- Leads sound from a port in a webcam's metal wall to a microphone behind its circuit board, and keeps out sound from inside the housing.
- The board's face is the datum. It has a 0.5 mm sound hole, in line with the port.
- Facing it, about 1.05 mm away, is a flat cast pad 7 mm wide with a port of Ø1.3 mm. Being cast, the pad varies by a tenth or so.
- A spring behind the board supplies the push, about 2.5 N for each microphone.
- The part must stay on the board while the board is slid into place.
- Each camera has two microphones: 400,000 pieces a year.

A seal between a rough casting and a board has to give, so this is a silicone ring, pressed in a shut mould that parts at its flat face. At 1.3 mm high in a 1.05 mm gap it is squeezed by about 0.25 mm, which covers the casting's variation.

The flat foot, 4.4 mm across, sits on the board and sticks there until the spring loads it. Toward the wall the outside tapers to 3.2 mm and the bore opens to 2.1 mm. That leaves a lip 0.55 mm wide, which yields first and seals at low force. The taper also helps the boot past the pad's edge as the board slides in.

The bore is 1.3 mm, like the port, and widens only at the lip.

CAD program (build123d, mm):

```python
"""Microphone boot."""

from build123d import *

CAST_R = 0.5
MIC_D = 1.3
BOOT_D, BOOT_H = 4.4, 1.3


def section(points, rounded=()):
    """Half the section of a round piece, from (radius, z); the corners listed get a casting's radius."""
    with BuildSketch(Plane.XZ) as half:
        with BuildLine():
            Polyline(points, close=True)
        make_face()
        for corner in rounded:
            fillet(half.vertices().sort_by_distance(points[corner])[0], CAST_R)
    return half.sketch


with BuildPart() as boot:
    revolve(section([(MIC_D / 2, 0), (BOOT_D / 2, 0), (BOOT_D / 2, BOOT_H - 0.5), (BOOT_D / 2 - 0.6, BOOT_H), (MIC_D / 2 + 0.4, BOOT_H), (MIC_D / 2, BOOT_H - 0.4)]), Axis.Z)

result = boot.part
```
